- Needed: two a year, one for each side box of a dressing table.
- Job: an upright partition that parts a loudspeaker's chamber, behind it, from a cupboard in front.
- Datum: inner face of the box's back, at floor level. The partition's rear face stands 168 mm in front of it.
- The box is 193 mm wide and 327 mm high inside.
- Side boards: 18 mm spruce, grain upright. Floor and box top: 18 mm spruce, grain from side to side.
- Up to 5 kg of stored things may lean on it, so 50 N at most.
- It must not leak air or rattle, through a heated room's yearly swing in humidity.

Every neighbour has its grain along the edge that meets this board, so the opening hardly changes in width or height. A solid board would swell across its own grain and force one pair of joints apart. Plywood keeps still both ways, so I rout it from 18 mm sheet to the full 193 × 327 mm.

The 50 N load is small for that thickness. What uses it is the joint: an 8 mm dowel in the middle of the edge leaves 5 mm of wood on each side. Two dowels in each upright edge, 47 and 297 mm above the floor, place the board while the glue sets. There are no openings, since the chamber must stay closed toward the cupboard.

The model, in CadQuery:

```python
"""Baffle. Its origin is the middle of the rear face's lower edge, 168 mm in front of the brief's datum;
x runs to the right as seen from the front, y up and z to the front.
The places below are the whole table's: there x runs to the front, y to the right and z up from the room's floor."""

import cadquery as cq

BOARD = 18                                   # thickness of this plywood, and of the spruce boards round it
BOX_IN = 276
BOX_OUT = 505
BOX_Z = 365
CASE_Z = 728
BOX_W = BOX_OUT - BOX_IN - 2 * BOARD
FLOOR_Z, CEILING_Z = BOX_Z + BOARD, CASE_Z - BOARD
DOWEL = 8
DOWEL_IN_EDGE = 18
MID = BOARD / 2
BAFFLE_JOINTS = [(z - FLOOR_Z, MID) for z in (430, 680)]


dowel_holes = (
    cq.Workplane("YZ", origin=(-BOX_W / 2, 0, 0))
    .pushPoints(BAFFLE_JOINTS)
    .circle(DOWEL / 2)
    .extrude(DOWEL_IN_EDGE + 1)
)

baffle = (
    cq.Workplane("XY")
    .box(BOX_W, CEILING_Z - FLOOR_Z, BOARD, centered=(True, False, False))
    .cut(dowel_holes)
    .cut(dowel_holes.mirror("YZ"))
)

result = baffle
```
